The shell is the housing and control face of a bench-top breakout box. Positions in mm from the face's centre: x right, y rear, z up.

- Cover, closing the rim at z=-47.5: 162.5 x 98.5, corners 4.7. Its posts, with 3.5 holes, reach z=-12.5 at (±69.5,±36).
- Columns x=-57 to 30.5, 12.5 apart, mirrored about y=0: M6 jacks, y=32, flats 5.2 apart in x; switches for 8.5 x 13.5 cut-outs, y=18.5; 3 mm board-mounted lamps, x±2.25, y=6.5.
- Jack (52.5,-6.5); lamps (62,-6.5), (69,-6.5); display 22.6 x 9.5 (60,19), its board at z=-7.5 with 2.4 holes, x±14.
- Circuit board, top z=-12.5: 3.5 holes (-69,±22), (47,±30), (69,-22); locating hole 4.3 (-50,0), slot 5.5 x 4.1 (60,0); supports beneath (±19,0). Panel tails end at z=-15.6.
- PG9 glands, 15.2 thread: rear wall, x=±53.5, z=-20.5, 50 N pull.
- Hand on mid-face: 150 N.
- 2,000 yearly, 0-60 °C.

With 68 openings in the face and 2,000 pieces a year, moulding pays: the tool cores them all. I use ABS, which insulates the jacks, with an even 2.5 mm wall. The walls lean 1.5 degrees, so the 162.5 x 98.5 rim narrows to a 160 x 96 face.

The gland holes, 15.5 mm, lie across the draw. They are drilled square to the wall afterwards, so the tool needs no slide.

Bosses 5.8 mm across hang 10 mm from the ceiling to meet board and cover posts. Their 2.4 mm holes take 2.9 mm tapping screws. Ribs tie the corner ones to the walls.

Two crossed-blade guides keep their full width down to z = -17.5, so the board is centred before it meets the tails at -15.6. Funnels, 4 mm narrowing to 3.2, lead the lamps in.

Two 4.4 mm pillars pass the hand's push to the supports: 150 N on one pillar's 12.7 mm² is 12 MPa.

CAD program (CadQuery, mm):

```python
"""Shell, standing on its rim: z = 0 is the rim, and the face, the brief's z = 0, is at z = 47.5."""

from math import copysign, radians, tan
import cadquery as cq

LENGTH, WIDTH, CORNER_R, EDGE_R = 160, 96, 3.5, 3
SHELL_H, WALL, INSIDE_R, LEAST_CORNER_R = 47.5, 2.5, 0.65, 1.5
DRAFT, CORE_DRAFT = 1.5, 0.5  # of the walls; of bosses, ribs and guides
FLARE, LEAN = SHELL_H * tan(radians(DRAFT)), tan(radians(CORE_DRAFT))
BOSS_D = 5.8
BOSS_H = 10
PILOT_D = 2.4
RIB = 1.3
RIB_H = 8
POSTS = [(x, y) for x in (-69.5, 69.5) for y in (-36, 36)]  # the cover's screws
PLAY = 0.2
FIRST_X, PITCH, JACK_Y, ROCKER_Y, LAMP_Y, LAMP_GAP = -57, 12.5, 32, 18.5, 6.5, 4.5
K_JACK_X, K_GOOD_X, K_SHORT_X = 52.5, 62, 69
COLUMNS = [(FIRST_X + PITCH * i, side) for side in (1, -1) for i in range(8)]
JACKS = [(x, side * JACK_Y) for x, side in COLUMNS] + [(K_JACK_X, -LAMP_Y)]
ROCKERS = [(x, side * ROCKER_Y) for x, side in COLUMNS]
GREEN_LAMPS = [(x - LAMP_GAP / 2, side * LAMP_Y) for x, side in COLUMNS] + [(K_GOOD_X, -LAMP_Y)]
RED_LAMPS = [(x + LAMP_GAP / 2, side * LAMP_Y) for x, side in COLUMNS] + [(K_SHORT_X, -LAMP_Y)]
PILLARS = [(x, 0) for x in (-19, 19)]
PILLAR_D = 4.4
PILLAR_BORE = 1.8
BOARD_SCREWS = [(x, side * y) for x, y in ((-69, 22), (47, 30)) for side in (-1, 1)] + [(69, -22)]
GUIDES = [(-50, 0), (60, 0)]
GUIDE_W, GUIDE_H, GUIDE_POINT = 3.8, 19, 4
CUT_OUT = (8.5, 13.5)
JACK_HOLE = 6.1
HOLE_FLATS = 5.3
LED_HOLE = 3.2
FUNNEL_D, FUNNEL_H = 4, 0.8  # leads its dome into the face
METER_AT = (60, 19)
DISPLAY = (22.6, 9.5)
METER_DEPTH = 7.5
METER_EARS = 28
METER_BOSS_D = 4.4
METER_PILOT_D = 1.8
METER_SCREWS = [(METER_AT[0] + side * METER_EARS / 2, METER_AT[1]) for side in (-1, 1)]
BOSSES = [(POSTS + BOARD_SCREWS, BOSS_D, BOSS_H, PILOT_D, BOSS_H), (METER_SCREWS, METER_BOSS_D, METER_DEPTH - WALL, METER_PILOT_D, 6),
          (PILLARS, PILLAR_D, BOSS_H, PILLAR_BORE, BOSS_H)]
GLAND_X = 53.5
GLAND_DOWN = 20.5
GLAND_HOLE = 15.5
GLANDS = [(x, 0) for x in (-GLAND_X, GLAND_X)]


def rim(inset=0):
    """The case's outline at the parting line, so far inside the outer wall."""
    return (
        cq.Sketch()
        .rect(LENGTH + 2 * (FLARE - inset), WIDTH + 2 * (FLARE - inset))
        .vertices()
        .fillet(max(CORNER_R + FLARE - inset, LEAST_CORNER_R))
        .reset()
    )


def flatted(d, flats):
    """A circle with two flats."""
    return cq.Sketch().circle(d / 2).rect(flats, 2 * d, mode="i")


def cones(spots, z, bottom_r, top_r, height):
    """Upright cones standing at the given height."""
    cone = cq.Solid.makeCone(bottom_r, top_r, height)
    return cq.Workplane("XY", origin=(0, 0, z)).pushPoints(spots).eachpoint(lambda loc: cone.moved(loc), True)


def shell_body():
    """The shell's outer form, standing on its rim."""
    return (
        cq.Workplane("XY")
        .placeSketch(rim())
        .extrude(SHELL_H, taper=DRAFT)
        .faces(">Z")
        .edges()
        .fillet(EDGE_R)
    )


def rib(length, width):
    """A drafted rib, hanging from the ceiling."""
    flare = 2 * RIB_H * LEAN
    return (
        cq.Workplane("XY")
        .rect(length + flare, width + flare)
        .workplane(offset=-RIB_H)
        .rect(length, width)
        .loft(ruled=True)
    )


def guide_blade():
    """One of the two crossed blades of a guide, pointed, hanging from the ceiling."""
    flare = 2 * (GUIDE_H - GUIDE_POINT) * LEAN
    return (
        cq.Workplane("XY")
        .rect(GUIDE_W + flare, RIB + flare)
        .workplane(offset=-(GUIDE_H - GUIDE_POINT))
        .rect(GUIDE_W, RIB)
        .workplane(offset=-GUIDE_POINT)
        .rect(1, 1)
        .loft(ruled=True)
    )


def moulded_shell():
    ceiling = SHELL_H - WALL
    shell = shell_body().cut(cq.Workplane("XY").placeSketch(rim(WALL)).extrude(ceiling, taper=DRAFT))
    # Ribs tie the corner bosses to the walls
    for x, y in POSTS:
        to_end, to_side = copysign((LENGTH - WALL) / 2, x) - x, copysign((WIDTH - WALL) / 2, y) - y
        shell = shell.union(rib(abs(to_end), RIB).translate((x + to_end / 2, y, ceiling)))
        shell = shell.union(rib(RIB, abs(to_side)).translate((x, y + to_side / 2, ceiling)))
    # Bosses for the cover, the board, the voltmeter and the pillars
    for spots, d, high, _, _ in BOSSES:
        shell = shell.union(cones(spots, ceiling - high, d / 2, d / 2 + high * LEAN, high))
    guide = guide_blade().union(guide_blade().rotate((0, 0, 0), (0, 0, 1), 90))
    for x, y in GUIDES:
        shell = shell.union(guide.translate((x, y, ceiling)))
    shell = shell.edges(
        cq.selectors.BoxSelector((-LENGTH, -WIDTH, ceiling - 0.1), (LENGTH, WIDTH, ceiling + 0.1))
    ).fillet(INSIDE_R)
    for spots, _, high, pilot, deep in BOSSES:
        shell = shell.cut(cones(spots, ceiling - high, pilot / 2, pilot / 2 - deep * LEAN, deep))
    # Openings in the face
    face = cq.Workplane("XY", origin=(0, 0, SHELL_H))
    jack = flatted(JACK_HOLE, HOLE_FLATS)
    jacks = face.placeSketch(*[jack.moved(cq.Location((x, y, 0))) for x, y in JACKS]).extrude(-WALL - INSIDE_R)
    openings = (
        cq.Workplane("XY", origin=(0, 0, SHELL_H))
        .pushPoints(ROCKERS)
        .rect(*CUT_OUT)
        .pushPoints(GREEN_LAMPS + RED_LAMPS)
        .circle(LED_HOLE / 2)
        .pushPoints([METER_AT])
        .rect(DISPLAY[0] + 2 * PLAY, DISPLAY[1] + 2 * PLAY)
        .extrude(-WALL - INSIDE_R)
    )
    funnels = cones(GREEN_LAMPS + RED_LAMPS, ceiling, FUNNEL_D / 2, LED_HOLE / 2, FUNNEL_H)
    return shell.cut(jacks).cut(openings).cut(funnels)


gland_plane = cq.Plane(
    origin=(0, WIDTH / 2 + GLAND_DOWN * tan(radians(DRAFT)), SHELL_H - GLAND_DOWN),
    xDir=(1, 0, 0),
    normal=(0, 1, tan(radians(DRAFT))),
)
gland_holes = cq.Workplane(gland_plane).pushPoints(GLANDS).circle(GLAND_HOLE / 2).extrude(-2 * WALL)  # drilled square to the wall

result = moulded_shell().cut(gland_holes)
```
